A right-angle gearbox drives the augers of a dredging head. Its outboard side is already located precisely by a neck on the end plate. Your part steadies the inboard side from the head's welded hood and takes up the torque, 60 N m and 120 at peak. It must not pull the gearbox out of line, though the hood may be 1.5 mm out in any direction.

Coordinates run square to the hood's back (n) and up along it (w). The hood's rear face is at n = 153, in 3 mm 304 sheet. A stiffener inside holds that sheet at w = -41, and its lower bend is at w = -290. The gearbox's axis is at n = 236, w = -160. Its inboard face is 100 wide and runs from 50 below the axis to 99 above it, toward the motor. Round the axis it has four M8 threads on a 76 mm square, turned 35 degrees to the hood. The whole drive weighs about 13 kg with its neck and shaft. It works under water; six a year.

Torque about the gearbox's axis acts in the plane of a plate that stands square to that axis. So one flat plate does the job: 8 mm 304, laser-cut and welded on edge to the hood.

The welded edge is 185 long. At 120 N m the plate there sees 120,000 / 45,600 mm³ = 2.6 MPa. The weak spot is the hood's 3 mm sheet, which the plate's edge pushes and pulls square to its face. The sheet is held 249 apart, at the stiffener and the lower bend, and each bears 120,000 / 249 = 482 N. It bends most at the weld's upper end, 39 from the stiffener: 482 × 39 = 18,800 N mm. Over a strip some 86 wide, 129 mm³, that is about 146 MPa, against a yield of 205 for 304. The sum is rough, and counts on no help from the neck. So the sheet holds, and alignment is the harder question.

The four holes are 11 mm for M8 bolts, which gives 1.5 of play all round. At full play a bolt's head, 13 across flats, no longer covers its hole, so a large washer, 24 x 2, goes under each. The bolts' grip carries the torque: 120,000 / (4 × 53.7) = 560 N at each, which at a friction of 0.15 takes 3.7 kN of clamping, well within an M8. The plate is placed 2 mm short of the gearbox's face, and shims fill what gap there is at each bolt. It is bolted only after the neck and the end plate, so it takes the gearbox as it stands.

The outer part is a 116 mm square turned with the gearbox, which leaves 20 from each hole's centre to the edge. A 64 mm hole opens its middle. The three outer corners are rounded to 8.

CAD program (CadQuery, mm):

```python
"""Gearbox bracket. Steadies the gearbox's inboard face and takes its torque. It locates nothing: wide holes and shims take up the welded hood's tolerance; drawn in n and w."""

import math
import cadquery as cq

PLATE = 8
HEAD_LEAN = 35
HOOD_N = 153
BRACKET_W = 116
BRACKET_HOLE = 11
AUGER_DRIVE = (236, -160)
GEARBOX_BOLTS = 76


def polar(r, angle, about=(0, 0)):
    return about[0] + r * math.cos(math.radians(angle)), about[1] + r * math.sin(math.radians(angle))


def ring(pcd, count, start=0):
    return [polar(pcd / 2, start + 360 * k / count) for k in range(count)]


GEARBOX_HOLES = ring(GEARBOX_BOLTS * math.sqrt(2), 4, 45 - HEAD_LEAN)

square = [polar(BRACKET_W / math.sqrt(2), angle - HEAD_LEAN, AUGER_DRIVE) for angle in (-45, 45, 135)]
result = (
    cq.Workplane("XY")
    .polyline([(HOOD_N, -80), (HOOD_N, -265), *square])
    .close()
    .extrude(PLATE)
    .edges("|Z and (not <X)")
    .fillet(8)
    .faces(">Z")
    .workplane(origin=(*AUGER_DRIVE, PLATE))
    .hole(64)
    .pushPoints(GEARBOX_HOLES)
    .hole(BRACKET_HOLE)
)
```
